The robot stands on a steel column, 266.7 mm in outside diameter, and this part carries that column on the platform. Datum is the column's axis, at deck level.

Below lies a 9.5 mm steel deck, which we'll drill to your pattern. Under the deck two aluminium rails run front to back, with their middles 305 mm left and right of the axis. Each has a T-slot in its top that takes M8 nuts anywhere along it, and these slots are the only places to hold down to.

If the mains fails at speed, the robot's brakes put a tilting moment of 1,920 N m on the column, in any direction. Cabinets and cables leave you 340 mm to each side and 215 mm to front and back. We need 400 a year, for a dry hall.

The column ends 172 mm short of the rails, so this is a plate in bending. Tilting sideways, 1,920 N m over 610 mm puts 3,150 N on each rail. In S235, 400 mm wide and 19.05 thick, that gives 3,150 x 172 / 24,200 mm³ = 22 MPa. The low stress is deliberate, since any bend here is multiplied at the robot's hand.

Four screws a side, 110 mm apart, share the sideways pull at about 790 N each. Tilting front to back is harder on them: the outermost, 165 mm from the axis, take 2,600 N each, which still suits M8 in a slot.

The plate is 660 x 400 mm with 20 mm corners, so the holes lie 25 mm in from the ends. It is laser cut, and its eight 9 mm holes are drilled. The column is welded on, and both are coated together.

The part in CadQuery (millimetres):

```python
"""Pedestal foot."""

import cadquery as cq

CLEARANCE = {3: 3.4, 4: 4.5, 5: 5.5, 6: 6.6, 8: 9, 10: 11, 12: 13.5, 14: 15.5}
BEARER_X = 305
FOOT = (660, 400, 19.05)
FOOT_SCREW_PITCH = 110
FOOT_SPOTS = [(side * BEARER_X, (k - 1.5) * FOOT_SCREW_PITCH) for side in (-1, 1) for k in range(4)]


def make_pedestal_foot():
    return (
        cq.Workplane("XY")
        .box(*FOOT, centered=(True, True, False))
        .edges("|Z")
        .fillet(20)
        .faces(">Z")
        .workplane(origin=(0, 0, FOOT[2]))
        .pushPoints(FOOT_SPOTS)
        .hole(CLEARANCE[8])
    )


result = make_pedestal_foot()
```
